- Closes the top of a robotic mower's hollow bumper, which holds a sensor board, and shares its knocks.
- Datum: the bumper's joint plane, z up; x from the middle; y back from the outline's foremost corner, before rounding.
- The body's outline at the joint is a crescent with rounded corners at (0, 0), (±29, 5), (±38, 13), (±84, 20.5), (±127.5, 35.5), (±129, 74.5), (±84, 57.5), (±43, 47.5) and (±30, 39.5), with radii of 82, 3, 4, 200, 7, 7, 200, 8 and 8 mm in that order. The cover continues it flush.
- A tongue on the body runs from 1.4 to 3 mm inside that outline and stands 1.75 high. A foam strip 3 mm high seals against it.
- Four seats at z = -4.5, at (±68, 29.5) and (±117.5, 58.5), take 2.9 mm tapping screws from below, each with an O-ring.
- Wires inside rise to z = 7.
- Knocks: 8 kg at 0.46 m/s, 0.85 J.
- Full sun and hose jets; 10,000 a year.

Sun, jets and knocks on a visible part point to ASA, which weathers well and is tough enough for a bumper.

The top is a plane that falls toward the front, from about 24 mm above the joint at the rear corners to 11 at the nose. Water runs off ahead, and the wires have room below. A shallow dish in the top is followed by the ceiling, which keeps the wall near 3 mm.

The side walls are just over 4 mm thick at the joint, because they hold the seal's groove: 2 mm wide and 4 deep. The foam is stuck in it. The tongue leaves 2.25 mm of height, so the foam is squeezed by a quarter.

Four bosses reach 4.5 mm below the joint to the sealed seats. With the screws coming from below, the top has no holes. The inside corner between walls and top has a 1.5 mm radius against cracking.

The part in CadQuery (millimetres):

```python
"""Bumper cover. The origin is on the floor under the mower's rear axle; the brief's datum lies at y = -354.5, z = 135.5."""

import math
import cadquery as cq

THICK_WALL = 3  # cover and bumper
PIN_DRAFT = math.tan(math.radians(0.6))
THICK_CORNER = 1.5
RIB_ROOT = 0.6
BUMPER_PLAN = [(0, -354.5, 150), (29, -349.5, 3), (38, -341.5, 4), (84, -334, 200), (127.5, -319, 7), (129, -280, 7), (84, -297, 200), (43, -307, 8), (30, -315, 8)]
BUMPER_SEAM = 135.5
BUMPER_TOP = 206.7
BUMPER_SLOPE = 0.17
BUMPER_DISH_PLAN, BUMPER_DISH = [(22, -362, 1), (90, -287, 1)], 1.5
BUMPER_BEVEL = (6, 3.2)  # of the top's edge: height and width
SEAL_OUT = 1.2
SEAL_IN = 3.2
SEAL_DEEP = 4
BUMPER_SCREWS, BUMPER_SEAT = [(68, -325), (117.5, -296)], 131


def both(*spots):
    """Each spot, and its twin on the other side."""
    return [(side * x, *rest) for x, *rest in spots for side in (1, -1)]


def incline(z, slope):
    """The plane that has height z at y = 0 and rises to the rear by slope."""
    return cq.Plane(origin=(0, 0, z), xDir=(1, 0, 0), normal=(0, -slope, 1))


def plan(corners, z=0, inset=0, slope=0, least=0.5):
    """The wire round a plan's rounded corners, set in by inset, at height z; no corner's radius falls under least."""
    corners = [*corners, *((-x, y, r) for x, y, r in corners[::-1] if x)]
    points = [cq.Vector(x, y * math.hypot(1, slope)) for x, y, _ in corners]
    ways = [(b - a).normalized() for a, b in zip(points, points[1:] + points[:1])]
    points = [p + cq.Vector(-u.y - v.y, u.x + v.x) * (inset / (1 + u.dot(v))) for p, u, v in zip(points, ways[-1:] + ways, ways)]
    arcs = []
    for k, p in enumerate(points):
        u, v = ways[k - 1], ways[k]
        turn = math.atan2(u.cross(v).z, u.dot(v))
        room = 0.48 * min((p - points[k - 1]).Length, (p - points[(k + 1) % len(points)]).Length)
        reach = min(max(corners[k][2] - math.copysign(1, turn) * inset, least) * math.tan(abs(turn) / 2), room)
        arcs.append((p - u * reach, p + (v - u).normalized() * (reach * math.tan(abs(turn) / 4)), p + v * reach))
    outline = cq.Workplane(incline(z, slope)).moveTo(arcs[0][0].x, arcs[0][0].y)
    for (_, middle, end), (start, _, _) in zip(arcs, arcs[1:] + arcs[:1]):
        outline = outline.threePointArc(middle, end).lineTo(start.x, start.y)
    return outline.close().val()


def walls(corners, *levels, slope=0, least=0.5):
    """The solid that rises through a plan at levels (z, inset)."""
    return cq.Workplane(obj=cq.Solid.makeLoft([plan(corners, z, inset, slope, least) for z, inset in levels], True))


def post(x, y, d, root, tip, draft=PIN_DRAFT):
    """A drafted boss or core pin along Z, d across at its tip."""
    long = abs(tip - root)
    return cq.Solid.makeCone(d / 2 + long * draft, d / 2, long, cq.Vector(x, y, root), cq.Vector(0, 0, tip - root))


def pilot(x, y, d, mouth, floor):
    """The cored hole for a tapping screw of that diameter."""
    return post(x, y, 0.8 * d - 2 * abs(floor - mouth) * PIN_DRAFT, mouth, floor)


def bumper_top_z(y):
    return BUMPER_TOP + BUMPER_SLOPE * y


def bumper_cover_room():
    """The room in the bumper's cover, round its bosses; the ceiling dips with the dish."""
    (x_front, front, _), (x_rear, rear, _) = BUMPER_DISH_PLAN
    points = [(-120, -BUMPER_DISH), (-2.7, -BUMPER_DISH), (2.7, 0), (120, 0), (120, -40), (-120, -40)]
    section = cq.Face.makeFromWires(cq.Wire.makePolygon([cq.Vector(x, 0, z) for x, z in points], close=True))
    section = section.fillet2D(6, [v for v in section.Vertices() if abs(v.Center().x) < 3])
    section = section.moved(cq.Location(cq.Vector(x_front, front, bumper_top_z(front) - THICK_WALL)))
    run = cq.Vector(x_rear - x_front, rear - front, BUMPER_SLOPE * (rear - front)) * 1.2
    right = cq.Workplane(origin=(0, -320, 150)).box(300, 200, 200, centered=(False, True, True))
    ceiling = cq.Workplane(obj=cq.Solid.extrudeLinear(section, run)).intersect(right).mirror("YZ", union=True)

    def on_rim(edge):
        """Whether the edge runs where the ceiling meets the walls, not up a wall or along the dish's side."""
        c = edge.Center()
        along_dish = 45 < abs(c.x) < 75 and -326 < c.y < -314
        return edge.BoundingBox().zmin > BUMPER_SEAT and not along_dish

    def on_root(edge):
        """Whether the edge runs round a boss at the ceiling."""
        return any((edge.Center() - cq.Vector(x, y, bumper_top_z(y) - THICK_WALL)).Length < 1 for x, y in both(*BUMPER_SCREWS))

    room = walls(BUMPER_PLAN, (BUMPER_SEAT - 1, SEAL_IN + 0.95), (bumper_top_z(rear) + 2, SEAL_IN + 1.35), least=THICK_CORNER + 0.5)
    room = room.intersect(ceiling).edges().filter(on_rim).fillet(THICK_CORNER)
    for x, y in both(*BUMPER_SCREWS):
        room = room.cut(post(x, y, 7.8, bumper_top_z(y), BUMPER_SEAT))
    return room.edges().filter(on_root).fillet(RIB_ROOT)


cover = cq.Workplane(
    obj=cq.Solid.makeLoft(
        [
            plan(BUMPER_PLAN, BUMPER_SEAM, 0.3),
            plan(BUMPER_PLAN, BUMPER_SEAM + 0.4),
            plan(BUMPER_PLAN, BUMPER_TOP - BUMPER_BEVEL[0], 0.25, BUMPER_SLOPE),
            plan(BUMPER_PLAN, BUMPER_TOP, BUMPER_BEVEL[1], BUMPER_SLOPE),
        ],
        True,
    )
)
cover = cover.cut(walls(BUMPER_DISH_PLAN, (BUMPER_TOP - BUMPER_DISH, 2), (BUMPER_TOP + BUMPER_DISH, -6), slope=BUMPER_SLOPE))
cover = cover.cut(bumper_cover_room())
floor = BUMPER_SEAM + SEAL_DEEP
groove = walls(BUMPER_PLAN, (BUMPER_SEAM - 1, SEAL_OUT - 0.06), (floor, SEAL_OUT)).cut(
    walls(BUMPER_PLAN, (BUMPER_SEAM - 2, SEAL_IN + 0.07), (floor + 1, SEAL_IN - 0.01))
)
cover = cover.cut(groove)
for x, y in both(*BUMPER_SCREWS):
    cover = cover.union(post(x, y, 7.8, floor, BUMPER_SEAT))  # the bosses' ends, which reach into the body
for x, y in both(*BUMPER_SCREWS):
    cover = cover.cut(pilot(x, y, 2.9, BUMPER_SEAT, bumper_top_z(y) - 4))

result = cover
```
